A six-rotor spraying drone clamps its arms between two plates. This is the upper one, which also carries the electronics; 300 a year. Datum: the machine's centre, x right, y rearward.

- Six arm clamps below, centred 101 mm out at 0, 60, 120 degrees and so on. From each centre, outward and across: M4 threads at -16 and +17, ±15 mm; an M3 thread at 0, 0.
- Each clamp's own M4 socket screws, at -16 and +17, ±25.5 mm, must be tightened from above.
- At full thrust each clamp pushes inward with 2.4 kN.
- A removable twelve-sided cover lies flush in the middle, 67.5 mm from centre to corner, one corner on +x.
- Battery socket below: M3 threads at (±26, 132).
- Cable looms pass at (±103, ±60), in grommets for 23 mm holes.
- Four electronic modules stand on top, on foam pads.
- Room inside the canopy: 266 x 316 mm, corners cut from (60, 158) through (118, 124) to (133, 100).

The plate works as a ring: six clamps push inward round a central opening. I rout it from 3 mm phenolic laminate, which is light, insulates under the electronics and needs no tooling.

Between two arms the ring carries the same 2.4 kN as one clamp gives. The narrowest strip there, from the opening to a loom hole, is about 40 mm wide, so 2,400 / (40 x 3) = 20 MPa. That leaves room for the bending that this sum ignores.

The opening follows the cover with about 0.5 mm of gap. Its corners, and those of the 258 x 280 mm outline, have 10 mm radii, which suit a router and avoid sharp notches.

Each clamp gets four 4.5 mm holes for its M4 screws and one of 3.4 mm for its M3. Four more 4.5 mm holes stand over the clamp's own screws: a key passes, but the screw can't come out. An arm can thus be retightened with the plate in place, though a module that stands over the holes must be lifted first.

The part in FreeCAD (millimetres):

```python
"""Upper plate."""

from math import cos, radians, sin
import FreeCAD as App
import Part
from FreeCAD import Vector

ARM_ANGLES = [60 * k for k in range(6)]
CLEAR = {3: 3.4, 4: 4.5, 5: 5.5, 6: 6.4}  # clearance holes
PLATE_T = 3
CLAMP_R = 101
CLAMP_BOLTS, CLAMP_HOLES = ([(x, y) for x in (-16, 17) for y in (-out, out)] for out in (25.5, 15))
UPPER_PLAN = [(52, 140), (96, 114), (129, 66)]
HATCH_R = 68
INLET_Y = 132
INLET_SCREW_X = 26
LOOM_X = 103
LOOM_Y = 60
LOOM_D = 23
LOOM_HOLES = [(x, y) for x in (-LOOM_X, LOOM_X) for y in (-LOOM_Y, LOOM_Y)]


def polar(radius, angle):
    return (radius * cos(radians(angle)), radius * sin(radians(angle)))


def four_ways(quarter):
    """A plan that is symmetric both ways, anticlockwise, from its corners in the first quadrant."""
    right = [(x, -y) for x, y in quarter] + quarter[::-1]
    return right + [(-x, -y) for x, y in right]


def rounded(points, radius, thickness=PLATE_T):
    """A flat polygonal plate with round corners."""
    corners = [Vector(x, y, 0) for x, y in points]
    face = Part.Face(Part.makePolygon(corners + corners[:1]))
    plate = face.extrude(Vector(0, 0, thickness))
    upright = [e for e in plate.Edges if e.BoundBox.ZLength > thickness / 2]
    return plate.makeFillet(radius, upright)


ARMS = [App.Rotation(Vector(0, 0, 1), a) for a in ARM_ANGLES]


def on_clamps(points):
    """The plan positions of points given from the centre of each clamp."""
    places = [arm.multVec(Vector(CLAMP_R + x, y, 0)) for arm in ARMS for x, y in points]
    return [(p.x, p.y) for p in places]


CLAMP_POINTS = on_clamps(CLAMP_HOLES)
INLET_SCREWS = [(-INLET_SCREW_X, INLET_Y), (INLET_SCREW_X, INLET_Y)]
UPPER_HOLES = {CLEAR[3]: on_clamps([(0, 0)]) + INLET_SCREWS, CLEAR[4]: CLAMP_POINTS + on_clamps(CLAMP_BOLTS)}  # a key reaches each clamp screw


def drilled(plate, holes, thickness=PLATE_T):
    """A flat plate drilled from a table of holes."""
    drills = [
        Part.makeCylinder(diameter / 2, thickness, Vector(x, y, 0))
        for diameter, points in holes.items()
        for x, y in points
    ]
    return plate.cut(drills)


def twelve_sided(radius):
    return rounded([polar(radius, 30 * k) for k in range(12)], 10)


outline = rounded(four_ways(UPPER_PLAN), 10).cut(twelve_sided(HATCH_R))

result = drilled(outline, {**UPPER_HOLES, LOOM_D: LOOM_HOLES})
Part.show(result)
```
